- Last stop for the shoulder of a robot arm, should the controller fail.
- It stands in a ductile iron boss, 72 mm across, which can take a hole 50 mm deep. The iron yields at 320 MPa and must survive. An M6 set screw through the boss's side, 30 mm below its face, keeps the pin in.
- A lug on the swinging arm strikes it sideways, 48 to 60 mm out from the boss's face. The arm's flank passes at 63 mm.
- A bought rubber sleeve, 28 inside, 38 outside and 16 long, softens the blow at the outer end.
- It must bear 26 kN, the drive's peak with gravity, without lasting harm. An overrun brings 850 J, after which it may be replaced on site.
- 400 a year, and spares.

Two duties pull against each other: stay straight at 26 kN, yet give way before the boss does. The blow lands 54 mm out. With a 38 mm shank the stress at the boss is 26,000 x 54 / 5,390 = 260 MPa, below the yield of plain C45, which is at least 305 at this size and usually about 350. A 32 mm shank would see over 430 and bend in service.

I leave the steel unhardened, so that it folds and doesn't snap. It folds at about 38³ / 6 x 350 / 54 = 59 kN, and 850 J then takes some 14 mm of travel.

The pin is turned, with 50 mm in the socket and 60 mm outside, 3 mm short of the arm. Its last 16 mm step down to 28 for the sleeve. A bent pin is hard to grip, so the end has an M6 thread for a puller, sunk 7 mm deep.

The model, in CadQuery:

```python
"""Shoulder stop pin. A screw keeps the thread clean by which a bent pin is pulled."""

from math import radians, tan
import cadquery as cq

FIT = 0.02
PITCH = {3: 0.5, 4: 0.7, 5: 0.8, 6: 1, 8: 1.25, 10: 1.5, 16: 2}
POINT = 140
PIN_SOCKET = 50
J2_PIN_D = 38
J2_PIN_L = 60
J2_NECK_D = 28
J2_NECK_L = 16


def tapped(m, depth, z):
    """The tool for a tapped hole down the Z axis from height z."""
    pitch = PITCH[m]
    core = round(m - pitch + 0.01, 1)
    end = z - depth - 2 * pitch
    return (
        cq.Workplane("XZ")
        .polyline([
            (0, z + 1),
            (m / 2, z + 1),
            (m / 2, z - depth),
            (core / 2, z - depth),
            (core / 2, end),
            (0, end - core / 2 / tan(radians(POINT / 2))),
        ])
        .close()
        .revolve(360, (0, 0, 0), (0, 1, 0))
    )


PULLER_SEAT = J2_PIN_L - 7

pin = (
    cq.Workplane("XY", origin=(0, 0, -PIN_SOCKET))
    .circle((J2_PIN_D - FIT) / 2)
    .extrude(PIN_SOCKET + J2_PIN_L - J2_NECK_L)
    .faces("<Z").edges().chamfer(1)
    .faces(">Z").edges().chamfer(0.5)
)
neck = (
    cq.Workplane("XY", origin=(0, 0, J2_PIN_L - J2_NECK_L))
    .circle((J2_NECK_D - FIT) / 2)
    .extrude(J2_NECK_L)
    .faces(">Z").edges().chamfer(1)
)
# Flat seat for the screw head
seat = cq.Workplane("XY", origin=(0, 0, PULLER_SEAT)).circle(11 / 2).extrude(J2_PIN_L - PULLER_SEAT)

result = pin.union(neck).cut(seat).cut(tapped(6, 14, PULLER_SEAT))
```
